The welding torch bolts to this ring at the end of a robot's wrist. Distances count forward from the front face of the bearing behind it.

- Gear hub: 60 mm across, ends at 1.8; six M3 threads on a 53 mm circle. The ring must clamp the bearing's inner ring, 60 mm bore and 69.6 mm outside, without touching the outer, which lies 0.3 mm back as far out as 81 mm.
- A lip seal for 75 mm runs on it from 2 to 9, in a housing that ends at 9.
- Torch face at 12: 45 H7 pilot, six M4 threads and a 4 H7 pin hole on a 66 mm circle, the pin at the top midway between two threads.
- A zero mark at the bottom, readable from the front.
- Load: 10 kg, centred 80 mm ahead and 80 mm aside; 30 N m peak torque.
- Spatter; torches are changed often.
- 400 a year.

Repeated torch changes and a running seal ask for steel. The ring is turned from C45, with face, pilot and seal track cut in one chucking so that they run true to each other.

It is 75 mm across for the seal and stands 3 mm out of the housing. A 72 mm land at the back presses on the bearing's inner ring; its rim overhangs the outer and clears it by 0.3 mm. A 60 mm recess, 2 mm deep, centres it on the hub and leaves 0.2 mm at the bottom, so the clamping force goes through the bearing.

The friction acts on the land, about 32 mm from the axis, so at peak torque each M3 screw must hold 30/(0.032 × 6) = 156 N by it. At a friction of 0.15 that takes 1.0 kN of preload, and an M3 of class 8.8 gives about 2 kN. Their heads sit in 4 mm counterbores, below the torch face. The M4 threads lie halfway between them and are 8 mm deep, so they stay blind. A 4 mm notch at the bottom marks zero. The seal goes on over the torch face, where the 0.5 mm chamfer is too short for its lip and the bare notch can cut it, so it is slid on over a thin sleeve that tapers up from 70 mm. The sleeve laps 2.5 mm over the rim: past the notch, which is 1.5 mm deep, and short of the housing, so it draws off forward once the seal is in place.

The model, in OpenSCAD:

```openscad
// Tool flange. z runs forward, with the front face of the bearing at z = 93; y points down.

$fn = 96;
eps = 0.01;

TOOL = 105;
LEAD = 0.5;  // lead-in chamfer of bores and pilots
NOTCH_WIDE = 4;
PITCH = 0.7;  // M4
CLEAR = 3.4;  // M3
WRIST_FRONT = -80;
HUB = 60;
CROSS_ROLLER = [60, 90, 13];
TOOL_FLANGE = 75;
TOOL_PILOT = 45;
TOOL_CIRCLE = 66;
TOOL_PIN = 4;
HUB_CIRCLE = 53;

ROLLER_FRONT = WRIST_FRONT - CROSS_ROLLER[2];
HUB_END = ROLLER_FRONT - 1.8;
HEAD_DEEP = 4;
HEAD_WIDE = 6;
GRIP = HUB_END + TOOL - HEAD_DEEP;

TOOL_PROFILE = [
    [TOOL_PILOT / 2, 2 - ROLLER_FRONT],
    [HUB / 2, 2 - ROLLER_FRONT],
    [HUB / 2, -ROLLER_FRONT],
    [72 / 2, -ROLLER_FRONT],
    [72 / 2, 1 - ROLLER_FRONT],
    [TOOL_FLANGE / 2, 1 - ROLLER_FRONT],
    [TOOL_FLANGE / 2, TOOL - LEAD],
    [TOOL_FLANGE / 2 - LEAD, TOOL],
    [TOOL_PILOT / 2 + LEAD, TOOL],
    [TOOL_PILOT / 2, TOOL - LEAD]
];
FACE_NOTCH_DEEP = 1.5;  // the seal's fitting sleeve laps 2.5 over the rim, and so covers it


module circle_of(diameter, count, start = 0) {
    for (k = [0 : count - 1])
        rotate([0, 0, start + 360 * k / count])
            translate([diameter / 2, 0, 0])
                children();
}

// A hole down from z = 0: the drill and how deep its full diameter goes; the tap and its depth.
module drill(d, depth, tap = 0, tap_depth = 0, flat = false) {
    mouth = tap > 0
        ? [[tap / 2, eps], [tap / 2, -tap_depth], [d / 2, -tap_depth]]
        : [[d / 2, eps]];
    rotate_extrude()
        polygon(concat(
            [[0, eps]],
            mouth,
            [[d / 2, -depth], [0, -depth - (flat ? 0 : 0.3 * d)]]
        ));
}

module tapped(size, deep) {
    drill(size - PITCH, deep + 3 * PITCH, size, deep);
}

module zero_notch() {
    translate([0, TOOL_FLANGE / 2, TOOL - FACE_NOTCH_DEEP])
        linear_extrude(FACE_NOTCH_DEEP + eps)
            hull() {
                circle(d = NOTCH_WIDE);
                translate([0, NOTCH_WIDE]) circle(d = NOTCH_WIDE);
            }
}

module tool_flange_holes() {
    translate([0, 0, TOOL - HEAD_DEEP])
        circle_of(HUB_CIRCLE, 6, 30)
            drill(CLEAR, GRIP + 0.5);

    translate([0, 0, TOOL]) {
        circle_of(HUB_CIRCLE, 6, 30)
            drill(HEAD_WIDE, HEAD_DEEP, flat = true);
        circle_of(TOOL_CIRCLE, 6)
            tapped(4, 8);
        translate([0, -TOOL_CIRCLE / 2, 0])
            drill(TOOL_PIN, 2 * TOOL_PIN);
    }
}

difference() {
    rotate_extrude($fn = 192) polygon(TOOL_PROFILE);
    zero_notch();
    tool_flange_holes();
}
```
